Regrind must not work its way from a granulator's cutting chamber to the shaft seals. A disc at each end of the rotor has to stop it; that makes 600 a year.

The disc sits on a 65 mm shaft and turns with it at 387 rpm. It is clamped endwise between a knife carrier and, on the outer side, either a 75 mm shaft collar or the washer of an M65 nut, so its thickness is part of the rotor's stack. The knives sweep a 200 mm circle next to it. It runs inside a round pocket in the chamber wall, 207 mm across and 10.5 mm deep. The carrier's end, against which the disc lies, is 1 mm inside that pocket. At the bottom a chute 60 mm wide cuts through the pocket's rim and leads down to the bin. The screen under the rotor, bent to an inner radius of 104 mm, ends 2 mm short of the disc's face. Nothing may rub, and granules of up to 6 mm must be kept out.

The disc works as a narrow running gap, not as a rubbing seal. At 206 mm it leaves 0.5 mm all round in the 207 mm pocket except at the chute, a twelfth of a granule, and it covers the 200 mm knife circle by 3 mm. At the chute the way between the screen's end and the disc is 2.5 mm, still less than half a granule. Only fines can pass, and they slide down the chute into the bin.

Along the shaft there are 9.5 mm from the carrier to the pocket's floor. A thickness of 8 mm leaves 1.5 mm behind the disc.

Both faces carry the nut's clamping force, so they must be flat and parallel, and the rim must run true to the bore. The blank is therefore cut from plate, then faced, bored and turned. C45 stands up to clamping and to rubbing by regrind better than mild steel.

The bore is 65 mm with 1 mm chamfers, which help it over the shaft and clear the corner at the collar. The rim has 0.5 mm chamfers. There is no keyway: the clamping carries the disc round.

The model, in OpenSCAD:

```openscad
// End disc.

$fn = 360;

EDGE = 0.5;
LEAD_IN = 1;
DISC_D = 206;
DISC_T = 8;
SHAFT_D = 65;

rotate_extrude()
    polygon([
        [SHAFT_D / 2 + LEAD_IN, 0],
        [DISC_D / 2 - EDGE, 0],
        [DISC_D / 2, EDGE],
        [DISC_D / 2, DISC_T - EDGE],
        [DISC_D / 2 - EDGE, DISC_T],
        [SHAFT_D / 2 + LEAD_IN, DISC_T],
        [SHAFT_D / 2, DISC_T - LEAD_IN],
        [SHAFT_D / 2, LEAD_IN]
    ]);
```
